Each driven wheel of a 170 kg delivery robot needs a core between its gearbox shaft and a TPU tread, 125 mm in diameter and 32 mm wide, that is moulded straight onto it. The shaft has a shoulder, which we take as zero, then a 17 mm seat 19.5 mm long with a 5 × 5 × 16 mm parallel key to DIN 6885, and an M6 thread in its end for a screw and a 26 mm washer; these mustn't stand out beyond the tread. Inward of the shoulder the gearbox's screw heads come within about 1 mm. The wheel passes 14.8 N m at its peak and carries about 375 N on wet floors. We build 400 wheels a year.

The core is turned from 6061-T6 bar, 110 mm in diameter and 32 mm wide, which leaves 7.5 mm of tread. The inner face is flat, because the gearbox is so close.

The web is 20 mm thick, 0.5 mm more than the shaft's seat, so the washer clamps the hub against the shoulder. Outside the web a dish 12 mm deep hides washer and screw.

The keyway is broached. At 14.8 N m the key pushes with 14,800 / 8.5 = 1,740 N. On 11 × 2 mm of flank that is 79 N/mm², well under the alloy's yield.

The tread mustn't rely on adhesion alone. A groove 4 mm wide and 1.5 mm deep stops it from creeping sideways. Six 6 mm holes, 4 mm deep in the rim, fill with TPU pegs that carry the torque at 1.6 N/mm² of shear. Six 20 mm holes through the web save about 100 g, and the pegs sit between them.

CAD program (FreeCAD, mm):

```python
"""Wheel hub."""

import FreeCAD as App
import Part
from FreeCAD import Vector

WHEEL_W = 32
HUB_R, HUB_WEB, HUB_DISH_R, HUB_BORE = 55, 20, 47, 17
HUB_HOLES, HUB_HOLE_D, HUB_HOLE_R = 6, 20, 32
KEY = 5
KEYWAY = 10.8
TREAD_KEY = (4, 1.5)
TREAD_KEY_Z = 19
TREAD_PEG, TREAD_PEG_Z = (6, 4), 10
X = Vector(1, 0, 0)
Z = Vector(0, 0, 1)


def disc(d, z0, z1):
    return Part.makeCylinder(d / 2, z1 - z0, Vector(0, 0, z0))


def around(k):
    """The direction k steps of the hub's holes round from x."""
    return App.Rotation(Z, k * 360 / HUB_HOLES).multVec(X)


def circle_edges(shape, r, z):
    return [
        e for e in shape.Edges
        if isinstance(e.Curve, Part.Circle)
        and abs(e.Curve.Radius - r) < 1e-4
        and abs(e.Curve.Center.z - z) < 1e-4
    ]


def tread_pegs():
    """Pegs round the hub's rim, between its holes, that face outward."""
    d, depth = TREAD_PEG
    ways = [around(k + 0.5) for k in range(HUB_HOLES)]
    return [
        Part.makeCylinder(d / 2, 2 * depth, way * (HUB_R - depth) + Z * TREAD_PEG_Z, way)
        for way in ways
    ]


def tread_key():
    """A ring keeps the tread on its hub, and pegs carry its torque: 1.6 N/mm2 of shear at 14.8 N m."""
    (w, depth), z = TREAD_KEY, TREAD_KEY_Z
    ring = disc(2 * (HUB_R + 1), z, z + w).cut(disc(2 * (HUB_R - depth), z, z + w))
    return [ring] + tread_pegs()


hub = disc(2 * HUB_R, 0, WHEEL_W)
hub = hub.cut(disc(2 * HUB_DISH_R, HUB_WEB, WHEEL_W))
hub = hub.makeFillet(2, circle_edges(hub, HUB_DISH_R, HUB_WEB))
hub = hub.cut(disc(HUB_BORE, 0, HUB_WEB))
hub = hub.makeChamfer(0.5, circle_edges(hub, HUB_BORE / 2, 0))
hub = hub.cut(Part.makeBox(KEYWAY, KEY, HUB_WEB, Vector(0, -KEY / 2, 0)))
for k in range(HUB_HOLES):
    hub = hub.cut(Part.makeCylinder(HUB_HOLE_D / 2, HUB_WEB, around(k) * HUB_HOLE_R))
for tool in tread_key():
    hub = hub.cut(tool)

result = hub.removeSplitter()
Part.show(result)
```
